The filler neck of a 70 litre spray tank must take a screw cap and a strainer, and let a hand through: at least 140 mm clear. The rotomoulded HDPE tank has a 167 mm hole in a flat, 3 mm thick top, whose outer face is the datum. The cap's M180 x 4 thread engages from 19 to 27 mm above it, and the cap presses a sponge seal onto the neck at 30 mm with 110 N; the strainer's rim, 167 mm across and 1 mm thick, must rest inside, below that seal. It meets pesticide, sun and several openings a day. One goes on each of 3,000 tanks a year.

A rotomoulded thread would be too coarse to seal well, so the neck is a separate moulding welded to the tank. HDPE matches the tank, and the round shape suits spin welding.

A plug 3 mm deep enters the tank's hole with about 0.2 mm of play, and centres the ring. Just above it, a ledge at 3 mm carries the strainer. The ledge leaves 162 mm clear, and the bore above it, 168 mm and more, lets the strainer's rim pass.

Moulding the external thread would take slides, with seams across it, or a mould that unscrews. At 3,000 a year it is cheaper to mould a plain wall with a little stock and turn the M180 x 4 thread, 16 mm of it from the top. Behind the thread's root about 3 mm of wall remains. The flat top, 5.6 mm wide, is the sealing face, and the gate stays off it.

The part in CadQuery (millimetres):

```python
"""Filler ring. Spin-welded onto the tank. The thread is M180 x 4."""

import cadquery as cq

TANK_WALL = 3
NECK_D = 180
NECK_SEAT = 802
NECK_TOP = 832

NECK_BORE = NECK_D - 13
RING_HEIGHT = NECK_TOP - NECK_SEAT
RING_LEDGE = 3


def filler_ring_moulding():
    r, bore = NECK_D / 2, NECK_BORE / 2
    return (
        cq.Workplane("XZ")
        .polyline([
            (bore - 0.2, -TANK_WALL),
            (bore - 0.1, 0),
            (r + 0.55, 0),
            (r + 0.15, RING_HEIGHT),
            (bore + 0.9, RING_HEIGHT),
            (bore + 0.55, RING_LEDGE),
            (bore - 2.4, RING_LEDGE),
            (bore - 2.5, -TANK_WALL),
        ])
        .close()
        .revolve(360, (0, 0), (0, 1))
    )


ring = filler_ring_moulding().cut(
    cq.Workplane("XY").workplane(offset=5)
    .circle(NECK_D).circle(NECK_D / 2)
    .extrude(RING_HEIGHT - 5)
)

result = ring
```
